Grip in loose sand is the job of this part: it is the bar across a rover wheel's tread, 22 to a wheel and 352 a year.

The wheel is welded aluminium sheet. Measured from the axle and the wheel's middle plane, its tread band has a 260 mm radius. Two ribs, 4 mm thick, stand on the band's edges from 55 to 59 mm either side of the middle, up to a radius of 268 mm. Outside them the shoulders curve with a 45 mm radius into flat sides at ±108 mm.

The rover rolls on the tips, at a radius of 275 mm. Drive force at a tip peaks at 473 N, and a stone may take all of it on a short length. The bar should also grip when the wheel sinks or leans on its shoulder. Keep the whole within 230 mm of width.

A bar that only crossed the flat tread would lose hold once the wheel leans. I let it wrap round both shoulders, down to a radius of 230 mm. Such a shape is simplest as a flat plate standing on edge, laser-cut from 5 mm 5052-H32, which welds to the sheet wheel without any bending.

Its inner edge follows band and shoulders, so it can be welded along both flanks. Two notches, 5 mm wide, straddle the ribs with 0.5 mm a side and leave 6.8 mm of bar above them.

The crest stands 15 mm over the band and thins to about 7 mm at the ends; the width is 225 mm. If a stone takes the 473 N peak on 30 mm of length, the root sees 473 x 15 / (30 x 25 / 6) = 57 MPa. That is bearable beside a weld, where 5052 loses its temper.

The part in CadQuery (millimetres):

```python
"""Cleat."""

import cadquery as cq

WHEEL_D = 550
WHEEL_W = 225
RIM_D = 520
BAND_W = 110
SIDE_Z = 108
SHOULDER_R = 45
RIB_D = 536
RIB_T = 4
CLEAT_T = 5


def both(half, middle=0):
    return middle - half, middle + half


def rounded_plate(width, height, radius):
    return (
        cq.Workplane("XZ")
        .rect(width, height)
        .extrude(CLEAT_T / 2, both=True)
        .edges("|Y")
        .fillet(radius)
    )


rib_slots = (
    cq.Workplane("XZ")
    .pushPoints([(0, z) for z in both((BAND_W + RIB_T) / 2)])
    .rect(RIB_D + 0.4, RIB_T + 1)
    .extrude(CLEAT_T / 2, both=True)
)

window = (
    cq.Workplane("XZ")
    .center(WHEEL_D / 2, 0)
    .rect(2 * SHOULDER_R, WHEEL_W)
    .extrude(CLEAT_T / 2, both=True)
)

cleat = (
    rounded_plate(WHEEL_D, WHEEL_W + 6, SHOULDER_R + 16)
    .cut(rounded_plate(RIM_D, 2 * SIDE_Z, SHOULDER_R))
    .cut(rib_slots)
    .intersect(window)
)

result = cleat
```
